Two wheel legs on a garden lounger, their inner faces 297 mm either side of the centre plane, need a tie that also anchors the axles. Each leg can have a pocket up to 35 mm across and 8 mm deep in its inner face. An M8 bolt on the same axis comes in from each side, its tip ending 259.5 mm from the centre plane, threaded over its last 35 mm, and must be pulled tight with a key from outside; each wheel loads its bolt with up to 750 N upward, 335.5 mm from the centre plane. The tie is outdoors and dismountable, and 5,000 are needed a year.

A round bar suits a drilled pocket and needs no shaping, so I cut acacia rod 28 mm in diameter to 610 mm, which fills both pockets.

Threads in end grain would not last, so each bolt screws into a steel cross dowel, 12 mm in diameter and 16 mm long. Its 12.2 mm hole is 33 mm from the bar's end and 22 mm deep, which puts the dowel's middle on the axis. A 9 mm hole runs 53 mm in from each end, deeper than the bolt's 45.5 mm.

The weakest section is at the dowel. If the bar takes the whole moment, 750 N × 35 mm = 26 N·m gives about 33 MPa there, even counting the dowel hole as right through. About 8 mm of wood stays on either side of it.

CAD program (CadQuery, mm):

```python
"""Axle bar."""

import cadquery as cq

SIDES = (-1, 1)
WIDTH = 640
LEG_T = 23
LEG_INSIDE = WIDTH / 2 - LEG_T
M8_HOLE = 9
AXLE_BAR_D = 28
SOCKET = 8  # depth in the leg
STRETCHER_L = 2 * (LEG_INSIDE + SOCKET)
DOWEL_IN, END_BORE = 33, 53  # cross dowel and bolt hole, from the stretcher's end
DOWEL_L = 16
M8_DOWEL_D = 12
DOWEL_PLAY = 0.2


bar = (
    cq.Workplane("XY")
    .circle(AXLE_BAR_D / 2)
    .extrude(STRETCHER_L / 2, both=True)
    .faces(">Z")
    .workplane(origin=(0, 0, 0))
    .hole(M8_HOLE, END_BORE)
    .faces("<Z")
    .workplane(origin=(0, 0, 0))
    .hole(M8_HOLE, END_BORE)
)

dowel_holes = (
    cq.Workplane("XZ", origin=(0, -AXLE_BAR_D / 2, 0))
    .pushPoints([(0, end * (STRETCHER_L / 2 - DOWEL_IN)) for end in SIDES])
    .circle((M8_DOWEL_D + DOWEL_PLAY) / 2)
    .extrude(-(AXLE_BAR_D + DOWEL_L) / 2)
)

result = bar.cut(dowel_holes)
```
